At the rear of each stator tooth in a small servo motor, the coil must turn round the iron without touching it. Datum: y from the motor's axis along the tooth, x from its middle, z from the iron's end face.

1. Tooth 6.6 mm wide, yoke at y 32.2. Inward from y 23.8 the tooth flares to a tip, 10 mm wide from y 22.8. Over the last 3 mm the slot's walls stand back 0.85 mm, and the tip's sides 1.7 mm. Film 0.25 mm thick lines the slot up to z 0.
2. Iron: 1.6 mm hole at y 33.6; pegs 2 mm across and 0.25 high at y 26 and 30.5.
3. Coil: four layers, 0.75 mm apart, from y 24.2 to 31.95; wire 0.77 mm over its enamel. Its ends rise at x ±2.8, y 32.35.
4. Hold a 1.6 mm circuit board at z 6.2 by its 1.9 mm hole at y 33.6.
5. Neighbours repeat every 30°. Stay between radii 22.6 and 37.
6. Creepage from wire to iron 2.5 mm or more; 115 °C; self-extinguishing.
7. 240,000 a year.

Heat, flame rating and quantity point to injection-moulded PBT with 30 % glass, V0 grade. The mould parts at the face that lies on the iron.

A saddle 2 mm high and 7.1 mm wide matches the tooth with its film, and its 1.5 mm corners ease the wire round. The top layer ends near z 5, so cheeks 6.2 mm high contain the coil and also carry the board.

Two skirts, 0.8 mm thick and 2.9 mm long, fill the set-back beside the tooth, under the film. With the film's thickness, creepage beside the tooth is 3.15 mm. At the tooth's tip the inner cheek decides it. A cheek 1 mm thick would end at y 23.2 and leave the skirts bare where they follow the flare: the path would run 1.1 mm under the cheek and 1.1 mm across a skirt to the iron, 2.2 mm in all and 0.3 mm too little. So this cheek is 1.4 mm thick and reaches inward to y 22.8. The path is then 1.5 mm under the cheek and 1.7 mm across the skirt, 3.2 mm in all. A tapered pin enters the iron's hole, and two shallow pockets clear the pegs.

The outer cheek has two upright grooves 0.72 mm wide. They pinch the 0.77 mm wire, so start and finish stand still while the board is lowered over them. A 1.5 mm peg passes through the board, and its end is heat-formed into a 2.8 mm head, wider than the hole.

CAD program (CadQuery, mm):

```python
"""Rear insulator, drawn with the head on its peg already formed. The mould makes a plain peg instead, about 3.3 mm long, which passes through the board."""

import math
import cadquery as cq

FRAME = 80
SLOTS = 12
STATOR_BORE = 45.2
TOOTH_W, YOKE_Y, NECK_Y, SHOE_W, SHOE_ANGLE = 6.6, 32.2, 23.8, 10, 30
PEG_Y = 33.6
PEG_D = 1.5
LOCK_D, LOCK_H, TOOTH_LOCKS = 2, 0.25, (26, 30.5)  # half-sheared dimples that interlock the sheets in the die
LINER_T = 0.25
SKIRT_T = 0.8
SKIRT_L = 2.9
SKIRT_PLAY = 0.05
SADDLE_H, SADDLE_R, CHEEK_H, CHEEK_T, CHEEK_R, POST_D = 2, 1.5, 6.2, 0.9, 34.4, 2.8
CHEEK_IN_Y = 22.8  # the inner cheek covers the skirts along the tooth's flare: 3.2 of creepage from wire to iron at the tip
PEG_L = 2.5
STAKE_D = 2.8
STAKE_H = 0.7
WIRE_D = 0.71
WIRE_PITCH = 0.86
LAYER_TURNS = (9, 9, 8, 6)
LEAD_X = 2.8
LEAD_Y = 32.35
LEAD_GROOVE = 0.72
BOARD_T = 1.6
HALF = FRAME / 2
COIL_Y = YOKE_Y - LINER_T
COIL_IN_Y = COIL_Y - max(LAYER_TURNS) * WIRE_PITCH
SADDLE_W = TOOTH_W + 2 * LINER_T


def tan(degrees):
    return math.tan(math.radians(degrees))


STATOR_LOCKS = [(0, y) for y in TOOTH_LOCKS]
TOOTH_EDGE = 180 / SLOTS


def sector(gap=0):
    """Corners of one segment's share of the circle, this far inside its two edges."""
    y = gap / math.sin(math.radians(TOOTH_EDGE))
    return [(0, y), (FRAME * tan(TOOTH_EDGE), y + FRAME), (-FRAME * tan(TOOTH_EDGE), y + FRAME)]


def slot_side(relief=0):
    """The slot on the +x side of the tooth, as deep as the skirts; yoke, flank and shoe stand back by the relief."""
    x, neck, shoe = TOOTH_W / 2 - relief, NECK_Y - relief * tan(45 - SHOE_ANGLE / 2), SHOE_W / 2 - 2 * relief
    return (
        cq.Workplane("XY")
        .polyline([(shoe, 0), (HALF, 0), (HALF, YOKE_Y + relief), (x, YOKE_Y + relief), (x, neck), (shoe, neck - (shoe - x) * tan(SHOE_ANGLE))])
        .close()
        .extrude(-SKIRT_L)
        .edges("|Z")
        .edges("<X")
        .fillet(2 * LINER_T)
    )


def cone(r1, r2, height, z, direction=1):
    """A cone on the peg's axis, from radius r1 at this z to r2."""
    return cq.Workplane(obj=cq.Solid.makeCone(r1, r2, height, cq.Vector(0, PEG_Y, z), cq.Vector(0, 0, direction)))


def insulator():
    """Saddle between two cheeks, on the end of a tooth. Two skirts straddle the tooth under the liners, and a pin enters the yoke."""
    inner = COIL_IN_Y - CHEEK_T / 2
    saddle = (
        cq.Workplane("XZ", origin=(0, inner, 0))
        .center(0, SADDLE_H / 2)
        .rect(SADDLE_W, SADDLE_H)
        .extrude(-(COIL_Y + CHEEK_T / 2 - inner))
        .edges("|Y and >Z")
        .fillet(SADDLE_R)
    )
    segment = sector(2 * SKIRT_PLAY)
    outer_section = (
        cq.Sketch()
        .circle(CHEEK_R)
        .polygon(segment + segment[:1], mode="i")
        .push([(0, COIL_Y + HALF / 2)])
        .rect(FRAME, HALF, mode="i")
        .reset()
        .push([(0, PEG_Y)])
        .circle(POST_D / 2)
        .reset()
        .clean()
    )
    outer_cheek = cq.Workplane("XY").placeSketch(outer_section).extrude(CHEEK_H, taper=0.5)
    inner_section = cq.Sketch().rect(SHOE_W + 0.6, COIL_IN_Y - CHEEK_IN_Y).vertices().fillet(0.3).reset()
    inner_cheek = (
        cq.Workplane("XY", origin=(0, (COIL_IN_Y + CHEEK_IN_Y) / 2, 0))
        .placeSketch(inner_section)
        .extrude(CHEEK_H, taper=0.5)
    )
    skirt = (
        slot_side(SKIRT_T)
        .cut(slot_side())
        .intersect(cq.Workplane("XY").polyline(segment).close().extrude(-SKIRT_L))
        .cut(cq.Workplane("XY").circle(STATOR_BORE / 2).extrude(-SKIRT_L))
    )
    return (
        saddle.union(outer_cheek)
        .union(inner_cheek)
        .union(skirt)
        .union(skirt.mirror("YZ"))
        .union(cone(PEG_D / 2, PEG_D / 2 - 0.1, PEG_L, 0, -1))
    )


def rear_insulator(peg):
    """Two grooves in the outer cheek hold the wire's start and finish upright, clear of the layers; the peg enters the board."""
    grooves = (
        cq.Workplane("XY", origin=(0, 0, SADDLE_H - WIRE_D / 4))
        .pushPoints([(LEAD_X, LEAD_Y - WIRE_D / 2), (-LEAD_X, LEAD_Y - WIRE_D / 2)])
        .slot2D(WIRE_D + LEAD_GROOVE, LEAD_GROOVE, 90)
        .extrude(CHEEK_H)
    )
    locks = cq.Workplane("XY").pushPoints(STATOR_LOCKS).circle(LOCK_D / 2 + 0.2).extrude(2 * LOCK_H)
    return insulator().cut(grooves).cut(locks).union(cone(PEG_D / 2, PEG_D / 2 - 0.04, peg, CHEEK_H))


result = rear_insulator(BOARD_T).union(cone(STAKE_D / 2, STAKE_D / 4, STAKE_H, CHEEK_H + BOARD_T))
```
